A robot strips paint from hulls with jets inside a round shroud, and a vacuum hose draws off the water. This part closes the gap between shroud and hull.

Heights are from the hull; diameters are about the shroud's axis.

- It hangs from a ring, 348 to 458 mm across, whose underside is 33 high. That underside is solid all the way round only inside 368 and outside 412.
- A 2 mm rubber wiper lies against the ring.
- A clamp ring, 356 to 422 across, holds this part from below with twelve M4 screws on a 390 circle. Spacers 8 across keep it 5 from the ring.
- Jets sweep a circle of 330.
- Springs press it on with 180 N. The vacuum inside is up to 0.1 bar. The ring slides on a drum 346 across, so the vacuum presses it on too.
- It slides both ways over wet, gritty plate and 4 mm welds.
- 100 a year.

It has to be stiff enough to stand under vacuum and soft enough to ride over a weld. I mould it in EPDM of 80 Shore A, with a wall 14 mm thick and 454 outside. The wall stands 23 below its flange, so 0.1 bar bends it with 0.01 × 23² / 2 × 6 / 14² = 0.08 MPa. Drag over welds is to be tested.

Drag on plain plate sets the flange's thickness. The vacuum adds 0.01 × π/4 × (440² − 346²) = 580 N to the springs' 180, so the lip bears 760 N, or 0.55 N per mm of its length. At a friction of 0.5 that drags the leading side inward with 0.275 N/mm. The wall then tips about the flange at the clamp's edge, and the ring above can only push, not hold it. Spacers of 5 leave room for a flange of 3 mm, which would have to bear 0.275 × 29.5 from drag + 0.28 × 15.5 from the vacuum − 0.55 × 11 from the lip's load = 6.4 N mm per mm. That makes 6.4 × 6 / 3² = 4.3 MPa, about half the rubber's modulus of 9 MPa, so the wall would fold inward. I make the flange 8 mm thick, which also shortens the wall: 0.275 × 27 + 0.23 × 15.5 − 0.55 × 11 = 4.9 N mm per mm, or 4.9 × 6 / 8² = 0.46 MPa, a twentieth of the modulus.

The flange grows downward, so the clamp ring has to sit 10 from the ring, not 5. I ask its designer for spacers 10 long and M4 x 20 screws; this part is drawn to suit them and doesn't fit the shorter ones. The screws' heads then end 16 above the hull, clear of the 4 mm welds.

Both lower edges have R5, so the lip climbs a seam in either direction.

The flange fills what the wiper leaves of the spacers' 10. Twelve 8.4 mm holes pass the spacers, which stop the screws from crushing the rubber. Two beads, 3 wide and 1 high, run at 362 and 418 mm. There the ring above is solid, so the clamp squeezes them against metal.

The model, in build123d:

```python
"""Skirt."""

import math
from typing import NamedTuple
from build123d import *

UP = (0, 0, 1)
SIDES = (-1, 1)
ABOVE = (Align.CENTER, Align.CENTER, Align.MIN)


class Holes(NamedTuple):
    """Like holes: their mouths, the way into the metal, diameter and depth."""
    at: list
    along: tuple
    d: float
    depth: float
    through: bool = True
    pitch: float = 0
    reamed: bool = False
    sink: float = 0
    counterbore: tuple = ()

    @property
    def drill(self):
        return self.d - (self.pitch or 0.2 * self.reamed)

    @property
    def drilled(self):
        return self.depth if self.through else self.depth + (3 * self.pitch or 0.5 * self.reamed)


def drill(*rows):
    for row in rows:
        with Locations(*[Plane(origin=p, z_dir=row.along) for p in row.at]):
            Cylinder(row.d / 2, row.depth, align=ABOVE, mode=Mode.SUBTRACT)
            if row.drilled > row.depth:
                Cylinder(row.drill / 2, row.drilled, align=ABOVE, mode=Mode.SUBTRACT)
            if row.sink:
                Cone(row.sink / 2, 1, row.sink / 2 - 1, align=ABOVE, mode=Mode.SUBTRACT)
            if row.counterbore:
                Cylinder(row.counterbore[0] / 2, row.counterbore[1], align=ABOVE, mode=Mode.SUBTRACT)


def sin(degrees):
    return math.sin(math.radians(degrees))


def cos(degrees):
    return math.cos(math.radians(degrees))


def on_circle(d, count, z, first=0, y=0):
    return [(d / 2 * cos(first + 360 * k / count), y + d / 2 * sin(first + 360 * k / count), z) for k in range(count)]


def corner(sketch, x, y):
    return sketch.vertices().sort_by_distance((x, y, 0))[0]


RING_Z = 33
SKIRT_D = 454
SKIRT_WALL = 14  # of 80 Shore A: it stands upright under 0.1 bar of vacuum and its own drag
SKIRT_LIP_R = 5
SKIRT_FLANGE = (352, 8)  # bore, thickness: on 3, drag would fold the wall inward
SKIRT_BEAD = (14, 3, 1)  # from the screws, width, height: the clamp ring presses both beads against the ring's solid rims
WIPER_T = 2
SPACER = (4.3, 8, 10)  # the screws clamp on these; their length is wiper and flange together
CLAMP_PCD = 390
CLAMP_SCREWS = 12
SKIRT_TOP = RING_Z - WIPER_T


def at_height(spots, z):
    return [(x, y, z) for x, y, _ in spots]


CLAMP_SPOTS = on_circle(CLAMP_PCD, CLAMP_SCREWS, 0)

r, under = SKIRT_D / 2, SKIRT_TOP - SKIRT_FLANGE[1]
away, width, height = SKIRT_BEAD
with BuildPart() as skirt:
    with BuildSketch(Plane.XZ) as section:
        Polygon((r - SKIRT_WALL, 0), (r, 0), (r, SKIRT_TOP), (SKIRT_FLANGE[0] / 2, SKIRT_TOP), (SKIRT_FLANGE[0] / 2, under), (r - SKIRT_WALL, under), align=None)
        fillet([corner(section, r, 0), corner(section, r - SKIRT_WALL, 0)], SKIRT_LIP_R)
        fillet(corner(section, r - SKIRT_WALL, under), 2)
        with Locations(*[(CLAMP_PCD / 2 + side * away, under) for side in SIDES]):
            Trapezoid(width, height, 45, rotation=180, align=(Align.CENTER, Align.MIN))
    revolve(axis=Axis.Z)
    drill(Holes(at_height(CLAMP_SPOTS, under), UP, SPACER[1] + 0.4, SKIRT_FLANGE[1]))

result = skirt.part
```
